A cast cap closes the rear of a robot's wrist body, which is partly filled with gear grease. The joint between them must not leak in any position. The datum is the point where the wrist's axes meet, 120 mm in front of the centre of the body's joint face.
- Both faces are machined flat. Each is an octagon, 148 mm across, with main sides 104 mm long and rounded corners.
- The cap's hollow is an octagon, 126 mm across, with main sides of 52 mm. The body's opening lies within it, except for about 1 mm at two corners.
- Four M6 screws at (±56, ±56) press the cap on.
- The grease is under no pressure but is thrown about as the wrist turns. Outside there is water and spatter.
- The seal is replaced whenever the cap comes off.
- 1,500 a year.

Flat faces and a seal that is thrown away at each opening suit a die-cut sheet gasket. A cord in a groove would need a milled track round an octagon. NBR withstands the grease.

The sheet is 1 mm thick. The screws squeeze it to about 0.85 mm, or 15%, which takes up small errors in the two faces. No metal stop sets that gap, so the screws must be tightened evenly.

The outline follows the faces, and the window follows the cap's hollow, so no more than about 1 mm of rubber stands free, at two corners of the body's opening. That leaves a band 11 mm wide along the main sides and 26 mm across the corners. The screws pass through the wide corners in 6.6 mm holes, with 13 mm of rubber between each hole and the grease. The gasket is symmetrical and can't be fitted the wrong way round.

CAD program (CadQuery, mm):

```python
"""Cap gasket. The origin is the datum; x points forward, from the cap into the body, whose joint face is at x = -120."""

import cadquery as cq

GASKET_T, GASKET_GAP = 1, 0.85
CLEAR = {5: 5.5, 6: 6.6, 8: 9, 10: 11, 12: 13.5, 16: 17.5, 20: 22}


def four(u, v, centre=(0, 0)):
    return [(centre[0] + a * u, centre[1] + b * v) for a, b in ((1, 1), (-1, 1), (-1, -1), (1, -1))]


def octagon(plane, across, flat, r=3):
    a, f = across / 2, flat / 2
    points = [(a, -f), (a, f), (f, a), (-f, a), (-a, f), (-a, -f), (-f, -a), (f, -a)]
    return plane.polyline(points).close().extrude(GASKET_T).edges("|X").fillet(r)


TOWER_X = -120
CAP_SCREWS = four(56, 56)

# Drawn at its free thickness, in the middle of its gap.
low = TOWER_X - (GASKET_GAP + GASKET_T) / 2
plane = cq.Workplane("YZ", origin=(low, 0, 0))

TOWER_SHAPE, CAP_ROOM = octagon(plane, 148, 104, 10), octagon(plane, 126, 52, 14)
screws = plane.pushPoints(CAP_SCREWS).circle(CLEAR[6] / 2).extrude(GASKET_T)

result = TOWER_SHAPE.cut(CAP_ROOM).cut(screws)
```
